- A claw's flat plate, 2.5 mm thick, has to stand square on the face of a wrist servo's horn. One foot on each side of the plate holds it.
- Datum: the horn's axis and face. The plate's middle lies on the axis.
- Horn: 20 mm across, with M3 threads 7 mm from the axis. Each foot uses the one on its own side.
- Horn's centre screw: head 5.6 mm across and 2.4 mm high, standing on the horn's face. It stays in place.
- Plate: starts 3 mm from the horn's face. Two M3 screws, 7 mm from that face and 5 mm either side of the axis, pass through both feet.
- Horn screw heads are 5.6 mm across.
- Load: 0.31 N m of bending in any direction, shared by two feet.
- 20,000 a year.

The horn's screw sets the sheet thickness. It sits 5.75 mm from the plate's face, so its head begins 2.95 mm from it. In 1.5 mm sheet with a 1.5 mm inside radius the bend ends at 3 mm, right at the head's edge. In 2 mm sheet the bend would end at 4 mm and lift the head.

So the foot is a small angle stamped from 1.5 mm 5052-H32, 18 mm wide, with an 11 mm leg on the plate and a 9.5 mm flange on the horn. A window 6.4 mm wide is cut through the bend for the head of the centre screw.

When the load bends across the plate, one horn screw pulls with about 310/14 = 22 N. At a lever of 5 mm over the 11.6 mm of width left beside the window, that makes about 25 MPa. The same piece turned over serves the other side of the plate.

CAD program (build123d, mm):

```python
"""Claw foot. The outside corner along y: the leg lies on the plate (z = 0), the flange on the horn (x = 0)."""

from build123d import *

SHEET = 2
BEND_R = 2  # inside radius for 2 mm sheet; like SHEET only a default here, the foot has its own two below
CORNER_R = 3
SCREW_HOLE = 3.2
PATTERN_D = 14  # the servo horn pattern: four M3 on this circle round a centre hole
CLAW_T = 2.5
FOOT_T = 1.5
FOOT_BEND_R = 1.5
FOOT_X = -25.5  # the horn's face, measured along the claw from its gears' centres, as FOOT_SCREW is
FOOT_W = 18
FOOT_LEG = 11
FOOT_FLANGE = 9.5
FOOT_SCREW = (-18.5, 5)
FOOT_WINDOW = (6.4, 3.1)  # through the bend, for the horn's centre screw: width, depth


def bent_section(plane, corners, t=SHEET, r=BEND_R):
    """The section of a bent sheet whose outside runs anticlockwise through the corners."""
    points = [Vector(*c) for c in corners]
    inward = [Vector(a.Y - b.Y, b.X - a.X).normalized() * t for a, b in zip(points, points[1:])]
    inside = [p + sum(inward[max(k - 1, 0):k + 1], Vector()) for k, p in enumerate(points)]
    with BuildSketch(plane) as section:
        with BuildLine():
            FilletPolyline(*points, radius=r + t)
            FilletPolyline(*inside, radius=r)
            Line(points[0], inside[0])
            Line(points[-1], inside[-1])
        make_face()
    return section.sketch


FOOT_SCREWS = [(FOOT_SCREW[0], side * FOOT_SCREW[1]) for side in (1, -1)]

window_w, window_x = FOOT_WINDOW
with BuildPart() as foot:
    extrude(bent_section(Plane.XZ, [(0, FOOT_FLANGE), (0, 0), (FOOT_LEG, 0)], FOOT_T, FOOT_BEND_R), amount=FOOT_W / 2, both=True)
    fillet(foot.edges().filter_by(Axis.Z).group_by(Axis.X)[-1], CORNER_R)
    fillet(foot.edges().filter_by(Axis.X).group_by(Axis.Z)[-1], 2 * CORNER_R)
    Box(window_x, window_w, window_x, align=(Align.MIN, Align.CENTER, Align.MIN), mode=Mode.SUBTRACT)
    with Locations(*[(x - FOOT_X, y) for x, y in FOOT_SCREWS]):
        Hole(SCREW_HOLE / 2)
    with Locations(Plane.YZ.location * Pos(0, (PATTERN_D - CLAW_T) / 2)):
        Hole(SCREW_HOLE / 2)

result = foot.part
```
